- Closes the top of a pipette controller's air pump and joins it to two hoses. 20,000 a year.
- Datum: pump axis, z = 0 on the chamber's flat top.
- A silicone flap sheet, 0.8 ± 0.07 mm thick and 16 × 12 mm, lies nominally flush in the chamber. This part must seal round each flap.
- Flaps: 2.8 mm wide in 4.4 mm wide U-slits, centred on x = ±3.5, rooted at y = −2.5, round ends centred on y = 2.5. The inlet flap (−x) shuts upward against this part; the outlet flap (+x) opens upward.
- Hoses: silicone, 2.5 mm bore, rising from (±3.5, 2.5).
- Chamber holes: 2.4 mm at (±8, ±8), over 1.8 mm pilots.
- A locating tab fills x 1.5 to 4.5, y 9.85 to 10.85, up to z = 2.
- Housing ribs: 22.1 mm apart along x; overhead at z = 3.05, beyond y = ±9 and within x = ±3.
- Air at up to 30 kPa, 10 to 40 °C.

Sealing the flap sheet matters more than air pressure, which lifts the outlet side with only 0.03 N/mm² × 44.6 mm² = 1.3 N.

A bead 0.6 mm wide and 0.18 mm high rings each flap, 0.3 mm outside its slit. The plate lands on the chamber, so the bead's height sets the squeeze, not the screw torque. Even a 0.73 mm sheet is pressed in by 0.11 mm. Bowing between screws 16 mm apart would eat into that, so the plate is 3 mm thick, in stiff glass-filled PBT.

The inlet flap shuts on the flat face, overlapping its 1.2 mm port by 0.8 mm all round. Over the outlet flap a 0.9 mm deep recess gives room to lift; a flat face would hold it shut.

The square screw pattern would allow four positions. An off-centre notch round the tab leaves one.

Injection moulding forms beads, recess and both hose spigots in one piece. Their 3.25 mm barbs stretch the hose by 30%; two jaws release them.

The model, in build123d:

```python
"""Pump head. The chamber's flat top, z = 0 in the brief, lies at z = 20 here."""

from math import radians, tan
from build123d import *

DRAFT = 0.6
LEAN = tan(radians(DRAFT))
CLEAR = 2.4
AIR_R = 0.6
SPIGOT_R = 1.4
CREST_D = 3.25
PUMP_W = 22
PUMP_PITCH = 16
CHAMBER_Z = 16.5
JOINT_Z = 20
TOP_Z = 23
HOSE_Z = 28.5
INLET = (-3.5, 2.5)
OUTLET = (3.5, 2.5)
FLAP_ROOM = 4.4
BEAD_H = 0.18


def pin(radius, start, way, length, lean=0):
    """A round pin that grows by lean along its way."""
    plane = Plane(start, z_dir=way)
    return Solid.make_cone(radius, radius + lean * length, length, plane) if lean else Solid.make_cylinder(radius, length, plane)


def spigot(tip, way, length):
    """A barbed hose spigot, from its tip to its root."""
    nose, cone = 1.25, 1.8
    return pin(nose, tip, way, cone, (CREST_D / 2 - nose) / cone) + pin(SPIGOT_R, Vector(tip) + Vector(way) * cone, way, length - cone)


def drafted(x0, x1, y0, y1, z0, z1, lean=LEAN):
    """A block with these sizes at z0 that grows toward z1."""
    ends = ((z0, 0), (z1, lean * abs(z1 - z0)))
    return Solid.make_loft([Wire.make_polygon([(x0 - g, y0 - g, z), (x1 + g, y0 - g, z), (x1 + g, y1 + g, z), (x0 - g, y1 + g, z)]) for z, g in ends], True)


def pump_plate(z0, z1):
    """A plate about the pump axis that narrows from z0 to z1."""
    with BuildPart() as plate:
        with BuildSketch(Plane.XY.offset(z0)):
            RectangleRounded(PUMP_W, PUMP_W, 3)
        extrude(amount=z1 - z0, taper=DRAFT)
    return plate.part


PUMP_SCREWS = [(x * PUMP_PITCH / 2, y * PUMP_PITCH / 2) for x in (-1, 1) for y in (-1, 1)]


def pump_key(gap, lean=LEAN):
    """The locating tab, widened by gap, that narrows upward by lean; the head goes over it only one way."""
    edge = PUMP_W / 2 - 0.15
    return drafted(1.5 - gap, 4.5 + gap, edge - 1 - gap, edge + 5 * gap, TOP_Z - 1 + 10 * gap, CHAMBER_Z - 0.5, lean)


def flap_room(port, z0, z1, wide=FLAP_ROOM):
    with BuildPart() as room:
        with BuildSketch(Plane.XY.offset(z0)):
            SlotCenterPoint((port[0], 0), port, wide)
        extrude(amount=z1 - z0)
    return room.part


with BuildPart() as head:
    add(pump_plate(JOINT_Z, TOP_Z))
    for port in (INLET, OUTLET):  # a bead seals round each flap
        bead = flap_room(port, JOINT_Z - BEAD_H, JOINT_Z, FLAP_ROOM + 1.8) - flap_room(port, 0, TOP_Z, FLAP_ROOM + 0.6)
        add([bead, spigot((*port, HOSE_Z), (0, 0, -1), HOSE_Z - TOP_Z)])
    add([flap_room(OUTLET, JOINT_Z, JOINT_Z + 0.9), pump_key(0.15)], mode=Mode.SUBTRACT)
    add([pin(AIR_R, (*p, 0), (0, 0, 1), HOSE_Z) for p in (INLET, OUTLET)] + [pin(CLEAR / 2, (*p, 0), (0, 0, 1), TOP_Z) for p in PUMP_SCREWS], mode=Mode.SUBTRACT)

result = head.part
```
